Moving contact for a rotary switch, used in facing pairs that share 100 A, and 5 kA for one second. Datum: rotor axis and the pair's middle plane.

The pair bridges two fixed contacts on opposite sides of the axis, each 3.04 mm thick and centred on the middle plane. Closed, they overlap the blades, on the blades' centre line, from about 24 mm radius outward. The blades arrive sideways onto a slanted edge, whose leading corner is rounded to 1.5 mm about a centre 34 mm from the axis, and may be 0.7 mm off centre. A spring presses each blade inward with 20 N at 24 mm on either side of the axis. The rotor, 29.6 mm across, has a window 10.2 mm wide; at its middle two ribs, 3 mm long, narrow it to 7.8, and they must locate the blade lengthways. Arc plates leave free a radius of 36.5 mm and 7.5 mm each side of the middle plane. An open pair must not close fully. We need 300,000 a year.

Each blade carries 50 A, so copper it is, in 2.28 mm strip 10 mm wide: 22.8 mm² and 2.2 A/mm². Notches 1.2 mm deep drop over the rotor's ribs and leave a 7.6 mm neck at 2.9 A/mm², for only 3.3 mm of length.

The blade reaches 35 mm from the axis each way. At 30 mm its tips bend outward by 20 degrees and rise about 1.8 mm. With the pair 2.6 mm apart, the mouth is close to 6 mm wide at the very end. The contact enters sideways past the rounded corners, about 33 mm from the axis, where each tip has risen 0.94 mm and the mouth is 4.5 mm wide. For a 3.04 mm contact that leaves 0.7 mm either way, just enough to catch it off centre, with nothing to spare. The corners are rounded to 4.5 mm.

Two pegs, 3 mm across and 1.3 high, stand 10 mm either side of the axis. They meet those of the other blade and hold the open pair 2.6 mm apart. They are half-sheared from the strip, so a progressive die makes outline, pegs and tips with no added part.

The part in FreeCAD (millimetres):

```python
"""Blade, with Y along it and Z along the rotor axis. Z 0 is its inner face, 1.52 mm from the pair's middle plane when closed."""

import math

import FreeCAD as App
import Part
from FreeCAD import Vector

SEAT = 0.15
RIB_L = 3
RIB_H = 1.2
BLADE_T, BLADE_W, BLADE_R, TIP_AT, TIP_ANGLE = 2.28, 10, 35, 30, 20
PEG_D, PEG_H, PEG_AT = 3, 1.3, 10  # keep an open pair of blades apart
ROOM = 100  # size of the boxes that divide the blade


def both_sides(half):
    """The corners (x, y, radius) of an outline, from those of its +X half."""
    return half + [(-x, y, r) for x, y, r in reversed(half)]


def both_ends(half):
    return [(x, -y, r) for x, y, r in reversed(half)] + half


def outline(corners):
    """The face within square corners (x, y, radius), each rounded."""
    points = [Vector(x, y, 0) for x, y, r in corners]
    arcs = []
    for i, p in enumerate(points):
        r = corners[i][2]
        u = (points[i - 1] - p).normalize()
        v = (points[(i + 1) % len(points)] - p).normalize()
        middle = p + (u + v) * (r * (1 - math.sqrt(0.5)))
        arcs.append((p + u * r, middle, p + v * r))
    edges = []
    for i, arc in enumerate(arcs):
        edges.append(Part.LineSegment(arcs[i - 1][2], arc[0]).toShape())
        edges.append(Part.Arc(*arc).toShape())
    return Part.Face(Part.Wire(edges))


def k_factor(radius, t):
    return 0.38 if radius <= t else 0.43 if radius <= 3 * t else 0.5


def allowance(angle, radius, t):
    return math.radians(angle) * (radius + k_factor(radius, t) * t)


def folded(flat, y, angle, radius, t):
    """The flat piece with all beyond the bend line at y folded up."""
    half = allowance(angle, radius, t) / 2
    base = flat.common(Part.makeBox(ROOM, ROOM, ROOM, Vector(-ROOM / 2, y - half - ROOM, -ROOM / 2)))
    flange = flat.common(Part.makeBox(ROOM, ROOM, ROOM, Vector(-ROOM / 2, y + half, -ROOM / 2)))
    hinge, axis = Vector(0, y - half, t + radius), Vector(1, 0, 0)
    end = max(base.Faces, key=lambda f: f.CenterOfMass.y)
    knee = end.revolve(hinge, axis, angle)
    flange = flange.translated(Vector(0, -2 * half, 0)).rotated(hinge, axis, angle)
    return base.fuse(knee).fuse(flange)


def folded_twice(flat, *bend):
    return folded(folded(flat, *bend).rotated(Vector(0, 0, 0), Vector(0, 0, 1), 180), *bend)


def notched(length, tip_r):
    neck, edge = BLADE_W / 2 - RIB_H, RIB_L / 2 + SEAT
    return both_ends([(neck, edge, 0.3), (BLADE_W / 2, edge, 0.3), (BLADE_W / 2, length / 2, tip_r)])


BLADE_HALF, BLADE_BEND = notched(2 * BLADE_R, 4.5), (TIP_AT, TIP_ANGLE, BLADE_T, BLADE_T)

flat = outline(both_sides(BLADE_HALF)).extrude(Vector(0, 0, BLADE_T))
for y in (PEG_AT, -PEG_AT):
    flat = flat.fuse(Part.makeCylinder(PEG_D / 2, 2 * PEG_H, Vector(0, y, -PEG_H)))
    flat = flat.cut(Part.makeCylinder(PEG_D / 2, 2 * PEG_H, Vector(0, y, BLADE_T - PEG_H)))

result = folded_twice(flat, *BLADE_BEND)
Part.show(result)
```
